The infrared receiver of our robot vacuum sits under a smoked round dome, the highest point of the robot. Level beams enter through the dome's side, and a hollow cone in its top reflects them down. That cone must stay free of dust, and room light from above must not reach the receiver. Design what closes it.

Measure from the dome's flat shoulder. The dome is 19.9 mm across there. Inside the shoulder a disc rises 0.6 mm, 16.6 mm across at its foot and 16.4 mm at its top; the cone opens in it, 7.8 mm wide. The shoulder is 88.2 mm above the floor, and the robot must pass under 100 mm. Nothing may hang over the dome's side. Furniture edges may brush it. Volume: 60,000 a year.

A small opaque lid does both jobs, so I mould it in black ABS, which bonds well to the dome.

Its skin is 1.2 mm thick and lies on the dome's raised disc. A rim reaches 0.6 mm down round the disc, with 0.05 mm of play a side. That centres the cap for bonding and makes the joint a step, so neither dust nor light has a straight way in.

The rim is 19.9 mm across, flush with the dome, and leaves the side free for the beams. The top edge is rounded by 1 mm so that it slides under furniture instead of catching.

The cap adds 1.8 mm over the shoulder, which puts the robot's top at 90 mm.

The part in FreeCAD (millimetres):

```python
"""Receiver cap. Keeps dust out of the cone, and the room's light off the receiver.

z = 0 is 83 mm above the floor, 5.2 mm below the dome's shoulder.
"""

import math

import FreeCAD as App
import Part
from FreeCAD import Vector

BUMPER_TOP = 83
RECEIVER_D = 20
HEIGHT = 90

CAP_SEAM = 5.2
CAP_SKIN = 1.2

r, h = RECEIVER_D / 2, HEIGHT - BUMPER_TOP

outline = Part.makePolygon([
    Vector(r - 1.1, 0, h),
    Vector(0, 0, h),
    Vector(0, 0, h - CAP_SKIN),
    Vector(8.25, 0, h - CAP_SKIN),
    Vector(8.35, 0, CAP_SEAM),
    Vector(r - 0.05, 0, CAP_SEAM),
    Vector(r - 0.1, 0, h - 1),
])
# rounded top edge, radius 1
rim = Part.Arc(
    Vector(r - 0.1, 0, h - 1),
    Vector(r - 1.1 + math.sqrt(0.5), 0, h - 1 + math.sqrt(0.5)),
    Vector(r - 1.1, 0, h),
).toShape()

section = Part.Face(Part.Wire(outline.Edges + [rim]))
cap = section.revolve(Vector(0, 0, 0), Vector(0, 0, 1), 360)

result = cap
Part.show(result)
```
